The upper part of a disinfection robot's moving bumper is also the floor of the slot through which its lidar looks, 205 mm above the ground; it slides 3 mm fore and aft, must meet obstacles before the fixed cover above, whose nose is 56 ahead of the lidar's axis, and may be pushed with 170 N. From that axis and the centreline, it sits on four posts with M4 threads, 184 high, at 38 ahead, ±85, and 19 behind, ±179, and passes the fixed lidar (64 in diameter) and fixed 20 mm pillars 51 behind, ±84. The tub below ends 150 high, its nose 58 ahead and 386 wide with R46 corners, widening to 410 at 90 behind; side cheeks of radius 110 centre 212 behind, 161 high, a fixed plate lies overhead at 226, and the fixed cover resumes 154 behind. Yearly need: 300.

Touching first decides the outline: the skirt follows the tub but stands 3.3 mm outside it, which keeps it ahead of the fixed nose even when pushed back 3 mm. Its upper edge has a 5 mm radius.

ABS of 3 mm, vacuum-formed and routed, suits a wide, shallow shape at 300 a year. The walls have 1.2° of draft.

The floor lies at 187, 18 mm under the lidar's beam. Behind the slot it steps up to 225, which closes the view into the base and slides 1 mm under the plate. It ends 150 behind the lidar, so 1 mm is left to the cover at full travel.

The openings are slots: 67 x 73 for the lidar and 23 x 29 for the pillars, with 1.5 mm to spare at either end of travel. Four countersunk holes keep screw heads out of the slot, and the sides are cut back 3.5 mm from the cheeks.

CAD program (FreeCAD, mm):

```python
"""Lidar deck. The nose points to -x, the lidar's axis stands at x = -105, y = 0, and z is the height above the ground. The shoulder is the fixed cover above the slot."""

import math
import FreeCAD as App
import Part
from FreeCAD import Vector

WALL = 3
DRAFT = 1.2  # of the base's upright walls
OVERRUN = 20  # of a formed shape past its trim line
GAP = 0.5  # between neighbouring covers
CLEAR = {3: 3.4, 4: 4.5, 5: 5.5, 6: 6.6, 8: 9, 10: 11}
BASE_FRONT, BASE_REAR, BASE_HALF = -163, 459, 205
NOSE_R, TAIL_R = 46, 20
NOSE_TAPER, NOSE_END, NOSE_BLEND = 12, -15, 600
SPLIT_Z = 150
SLOT_Z, SLOT_END = 187, -6  # lidar slot: floor and back wall
PLATE_Z = 226
LIP, LIP_R = WALL + 0.3, 5  # the lidar deck stands proud of the tub, and its edge is rounded
LIP_SCREWS, LIP_SINK = [(x, s * y) for x, y in ((-143, 85), (-86, 179)) for s in (-1, 1)], 9.2
CHEEK_BEVEL = 15
RING_X = 107
RING_Z = 161
CHEEK_R = 95
LIDAR_DECK_END = 48
NOSE_PILLARS = [(-54, s * 84) for s in (-1, 1)]  # fixed pillars through the deck, behind the lidar's field
PILLAR_D = 20
PILLAR_HOLE = PILLAR_D + 3
LIDAR_X = -105
LIDAR_HOLE = 67
BUMP = 3
LIP_END, LIP_TOP = LIDAR_DECK_END - BUMP, PLATE_Z - 1  # the deck slides clear of shoulder and top plate


def tan(angle):
    return math.tan(math.radians(angle))


def outline(corners, by=0):
    """A closed wire from counterclockwise corners (u, v) or (u, v, radius), grown by a distance."""
    points = [Vector(c[0], c[1], 0) for c in corners]
    bends = []
    for i, c in enumerate(corners):
        p = points[i]
        a = (p - points[i - 1]).normalize()
        b = (points[(i + 1) % len(points)] - p).normalize()
        half = a.getAngle(b) / 2
        out = (a - b).normalize()
        grow = by if a.cross(b).z > 0 else -by
        p = p + out * (grow / math.cos(half))
        if c[2:]:
            r = c[2] + grow
            t = r * math.tan(half)
            bends.append((p - a * t, p - out * (r / math.cos(half) - r), p + b * t))
        else:
            bends.append((p,))
    edges = []
    for i, bend in enumerate(bends):
        edges.append(Part.LineSegment(bends[i - 1][-1], bend[0]).toShape())
        if len(bend) == 3:
            edges.append(Part.Arc(*bend).toShape())
    return Part.Wire(edges)


def both_sides(*corners):
    """The corners of a polygon that is symmetric about v = 0, from the corners of one side."""
    return [(c[0], -c[1], *c[2:]) for c in corners] + list(reversed(corners))


def slot(length, width, x, y):
    """A slot along x through the deck's floor."""
    h, r = (length - width) / 2, width / 2
    wire = Part.Wire([
        Part.Arc(Vector(h, -r, 0), Vector(h + r, 0, 0), Vector(h, r, 0)).toShape(),
        Part.LineSegment(Vector(h, r, 0), Vector(-h, r, 0)).toShape(),
        Part.Arc(Vector(-h, r, 0), Vector(-h - r, 0, 0), Vector(-h, -r, 0)).toShape(),
        Part.LineSegment(Vector(-h, -r, 0), Vector(h, -r, 0)).toShape(),
    ])
    return Part.Face(wire).extrude(Vector(0, 0, WALL)).translated(Vector(x, y, SLOT_Z - WALL))


def room(x=(-999, 999), z=(-999, 1999)):
    """The block between the given limits."""
    return Part.makeBox(x[1] - x[0], 1998, z[1] - z[0], Vector(x[0], -999, z[0]))


def lean(z):
    """How far the wall of tub or shoulder stands in at height z."""
    return abs(z - SPLIT_Z) * tan(DRAFT)


def base_plan(by, z):
    corners = both_sides((BASE_FRONT, BASE_HALF - NOSE_TAPER, NOSE_R), (NOSE_END, BASE_HALF, NOSE_BLEND), (BASE_REAR, BASE_HALF, TAIL_R))
    return outline(corners, by).translated(Vector(0, 0, z))


def lidar_deck_form(w):
    z, rear = SPLIT_Z - OVERRUN, 100
    step = Part.Face(outline([(BASE_FRONT - 20, z - 9), (rear, z - 9), (rear, LIP_TOP), (SLOT_END + 2, LIP_TOP, 6), (SLOT_END, SLOT_Z, 2), (BASE_FRONT - 20, SLOT_Z)], -w))
    step.rotate(Vector(0, 0, 0), Vector(1, 0, 0), 90)
    step.translate(Vector(0, 250, 0))
    by, height = LIP + lean(z) - w, 120
    block = Part.makeLoft([base_plan(by, z), base_plan(by - height * tan(DRAFT), z + height)], True, True)

    top = SLOT_Z - w
    deck = block.common(room(z=(-999, top)))
    deck = deck.makeFillet(LIP_R - w, [e for e in deck.Edges if e.CenterOfMass.z > top - 0.1])
    shoulder = block.common(room(x=(SLOT_END - 3 + w / 2, 999)))
    form = deck.fuse(shoulder).removeSplitter()
    return form.common(step.extrude(Vector(0, -500, 0)))


def lidar_deck_cut(s):
    """What is trimmed off each side, where the cheek begins."""
    return Part.makeCylinder(CHEEK_R + CHEEK_BEVEL + BUMP + GAP, 12, Vector(RING_X, s * (BASE_HALF - 5), RING_Z), Vector(0, s, 0))


def lidar_opening():
    """The deck slides round the standing lidar."""
    return slot(LIDAR_HOLE + 2 * BUMP, LIDAR_HOLE, LIDAR_X, 0)


def pillar_openings():
    """The deck slides round the nose pillars too."""
    return [slot(PILLAR_HOLE + 2 * BUMP, PILLAR_HOLE, *at) for at in NOSE_PILLARS]


def screw_hole(x, y):
    """A countersunk hole through the deck's floor."""
    at, down = Vector(x, y, SLOT_Z), Vector(0, 0, -1)
    hole = Part.makeCylinder(CLEAR[4] / 2, WALL, at, down)
    return hole.fuse(Part.makeCone(LIP_SINK / 2, 0, LIP_SINK / 2, at, down))


p = lidar_deck_form(0).cut(lidar_deck_form(WALL))
p = p.common(room(x=(-999, LIP_END), z=(SPLIT_Z + GAP, 999)))
for s in (-1, 1):
    p = p.cut(lidar_deck_cut(s))
for opening in (lidar_opening(), *pillar_openings()):
    p = p.cut(opening)
for x, y in LIP_SCREWS:
    p = p.cut(screw_hole(x, y))

result = p.removeSplitter()
Part.show(result)
```
